The deck carries a robot's liquid and fogging unit, about 30 kg when full, above its chassis. From its centre it rests on M6 spacers at (±120, ±165), and the unit stands on M6 pillars at (±158, ±150), each pressing down with up to 175 N when someone pushes the mast. A light band that leaves a 428 mm square with rounded corners is screwed up from below with M4 at (±196, ±80) and (±80, ±196); drop sensors hang at (±147.4, ±195.9), toed out 2.7 degrees, each with two M3 screws 24 mm apart and an 8 mm plug between them that rises through. On top lie a circuit board with M3 holes at (±55, −15) and (±55, −85), and cables in 25 mm grommets for 3 mm sheet at (±100, −140). Make 300 a year.

The pillars don't stand over the spacers but 41 mm beside them, so here the sheet does bend. 175 N × 41 mm is 7.2 N m; spread over a strip some 80 mm wide and 3 mm thick, that is 60 MPa, about a quarter of what S235 yields at. Thinner sheet wouldn't suit the grommets either.

It is laser cut and powder coated, 416 mm square with corners of 63 mm radius, 6 mm clear of the light band. The laser sets the sensors' aim: each trio of holes, 3.4, 9 and 3.4 mm, lies on a line turned by 2.7 degrees, so no bracket has to be adjusted.

The band's screws come from below into pressed-in nuts in 5.4 mm holes, and the circuit board stands on pressed-in standoffs in 4.2 mm holes. Spacers and pillars get 6.6 mm holes.

The model, in CadQuery:

```python
"""Deck."""

import cadquery as cq

SIDES = (-1, 1)


def corners(x, y, centre=(0, 0)):
    return [(centre[0] + i * x, centre[1] + j * y) for j in SIDES for i in SIDES]


PLATE = 3  # frame plates
CLEAR = {3: 3.4, 3.5: 3.9, 4: 4.5, 6: 6.6}
CLINCH = {4: (5.4, 7.9, 2), 6: (8.7, 11, 4)}  # self-clinching nut: hole, body, height
STANDOFF_D = 4.2
BASE_W, BASE_R = 500, 105
CORNER_AT = BASE_W / 2 - BASE_R  # all corners of the base share their centres
LIGHT_SCREWS = corners(196, 80) + corners(80, 196)
DECK_W = 416
POSTS = corners(120, 165)
RAIL_Y = 150
PILLARS = corners(158, RAIL_Y)
HARNESS = [(-100, -140), (100, -140)]
GROMMET_D = 25
FOG_HOLES = corners(55, 35)
FOG_BOARD_Y = -50
DROP_SCREW_X = 12
DROP_PLUG_D = 8
DROP_R = 51
DROP_TOE = 2.7


def drop_places():
    """Each drop sensor looks out along its own y, toed out from straight ahead or astern just onto the wheels' track."""
    return [
        cq.Location((i * CORNER_AT, j * CORNER_AT, 0), (0, 0, 1), 90 - 90 * j - i * j * DROP_TOE)
        * cq.Location((0, DROP_R, 0))
        for j in SIDES
        for i in SIDES
    ]


def drop_points(*across):
    return [(place * cq.Location((x, 0, 0))).toTuple()[0][:2] for place in drop_places() for x in across]


DROP_SCREWS, DROP_PLUGS = drop_points(-DROP_SCREW_X, DROP_SCREW_X), drop_points(0)
FOG_STANDOFFS = [(x, y + FOG_BOARD_Y) for x, y in FOG_HOLES]
holes = [
    (POSTS + PILLARS, CLEAR[6]),
    (LIGHT_SCREWS, CLINCH[4][0]),
    (FOG_STANDOFFS, STANDOFF_D),
    (HARNESS, GROMMET_D),
    (DROP_SCREWS, CLEAR[3]),
    (DROP_PLUGS, DROP_PLUG_D + 1),
]

sheet = (
    cq.Workplane("XY")
    .rect(DECK_W, DECK_W)
    .extrude(PLATE)
    .edges("|Z")
    .fillet(DECK_W / 2 - CORNER_AT)
)
for places, d in holes:
    sheet = sheet.faces(">Z").workplane(origin=(0, 0, PLATE)).pushPoints(places).hole(d)

result = sheet
```
